In a robot's wrist two small mitre gears run in grease at up to 4,250 rpm, and they need a cover that keeps the grease in.

The datum is the bend axis where it meets an upright face; z runs out of that face, y up. A flat deck lies at y = −18, square to the face. Both gears are 21.4 across and their axes cross at z = 14. One lies on the bend axis, and the other points down through the deck. Six M4 screw heads, 4 high, stand on the face on a 50 circle and are to be enclosed.

There are M3 threads in the face at radius 37, at 0°, 90° and 180°, and in the deck at x = ±17, z = 35. Keep within 44 of the bend axis. Liquid gasket may be used. There is no outside load. Make 150 a year.

The cover must seal on two faces at right angles, over two crossing gears. That shape would need a costly mould, so it is printed in PA12 powder and painted.

Two domes are joined. The first stands on the upright face. It is 86 across, just inside the 44 limit, and its 60 mm hollow takes in the six screw heads, which reach a radius of 28.5. The second stands on the deck round the lower gear, with a hollow 41 across at its foot. The hollows narrow with the gears, so little grease is needed to fill them.

On the upright face the rim is 13 wide, which gives the gasket a broad bed. Flutes run down to 3 thick feet for the three screws there. Two ears, also 3 thick, take the deck's screws, so both joints are pressed shut.

The model, in OpenSCAD:

```openscad
// Gear cover. Shuts the mitre gears' grease in. It is bedded in liquid gasket, and screwed both to the upright face and to the deck; z runs along the bend axis.

$fn = 192;
eps = 0.01;

CLEAR = 3.4;  // clearance hole for M3

WRIST_FACE = -14;
WRIST_R = 44;
WRIST_DECK = -18;
GEAR_COVER_HOLES = [0, 90, 180];  // angles
GEAR_COVER_HOLES_R = 37;
DECK_SCREW_HOLES = [[21, -17], [21, 17]];
COVER_FOOT = 3;

deck = WRIST_DECK;
ears = [for (p = DECK_SCREW_HOLES) [-p[1], p[0] - WRIST_FACE]];

function xy(c) = [c[0], c[1]];

// The arc of radius r that rounds the corner p between a and b.
function arc(a, p, b, r, steps = 16) =
    let (
        u = (a - p) / norm(a - p),
        v = (b - p) / norm(b - p),
        half = acos(u * v) / 2,
        centre = p + (u + v) / norm(u + v) * r / sin(half),
        start = p + u * r / tan(half) - centre,
        end = p + v * r / tan(half) - centre,
        sweep = sign(cross(start, end)) * (180 - 2 * half)
    )
    [for (i = [0:steps])
        let (t = sweep * i / steps)
        centre + [start[0] * cos(t) - start[1] * sin(t), start[0] * sin(t) + start[1] * cos(t)]];

// Corners [x, y], or [x, y, r] where they are rounded.
function rounded(corners) =
    let (n = len(corners))
    [for (k = [0:n - 1])
        let (c = corners[k])
        each len(c) == 2
            ? [c]
            : arc(xy(corners[(k + n - 1) % n]), xy(c), xy(corners[(k + 1) % n]), c[2])];

// A half section of corners [r, z], revolved about z.
module turned(section) {
    rotate_extrude() polygon(rounded(section));
}

// Stands z up from the deck, on the other gear's axis.
module on_deck() {
    translate([0, deck, -WRIST_FACE]) rotate([-90, 0, 0]) children();
}

// Extrudes an x-z sketch along y, from y0 to y1.
module raised_back(y0, y1) {
    translate([0, y1, 0]) rotate([90, 0, 0]) linear_extrude(y1 - y0) children();
}

module foot() {
    raised_back(deck, deck + COVER_FOOT) hull() {
        for (p = ears) translate(p) circle(4.5);
        for (x = [-12, 12]) translate([x, -WRIST_FACE]) circle(12);
    }
}

module shell() {
    intersection() {
        union() {
            turned([[0, 0], [WRIST_R - 1, 0], [WRIST_R - 1, 13, 5], [24, 14, 10], [15, 22], [0, 22]]);
            on_deck() turned([[0, 0], [24, 0], [15, 11, 5], [8, 17], [0, 17]]);
            foot();
        }
        translate([-50, deck, 0]) cube([100, 100, 60]);
    }
}

module cavity() {
    turned([[0, -eps], [30, -eps], [30, 10, 2], [21, 11], [13, 19], [0, 19]]);
    on_deck() turned([[0, -eps], [20.5, -eps], [20.5, 0], [12.5, 9.5], [7, 14.2], [0, 14.2]]);
}

difference() {
    shell();
    cavity();
    for (angle = GEAR_COVER_HOLES) rotate(angle) {
        translate([0, 0, COVER_FOOT]) linear_extrude(20) hull() {
            translate([GEAR_COVER_HOLES_R, 0]) circle(3.3);
            translate([60, 0]) circle(3.3);
        }
        translate([GEAR_COVER_HOLES_R, 0, -eps]) cylinder(d = CLEAR, h = COVER_FOOT + 2 * eps);
    }
    raised_back(deck - eps, deck + COVER_FOOT + eps)
        for (p = ears) translate(p) circle(d = CLEAR);
}
```
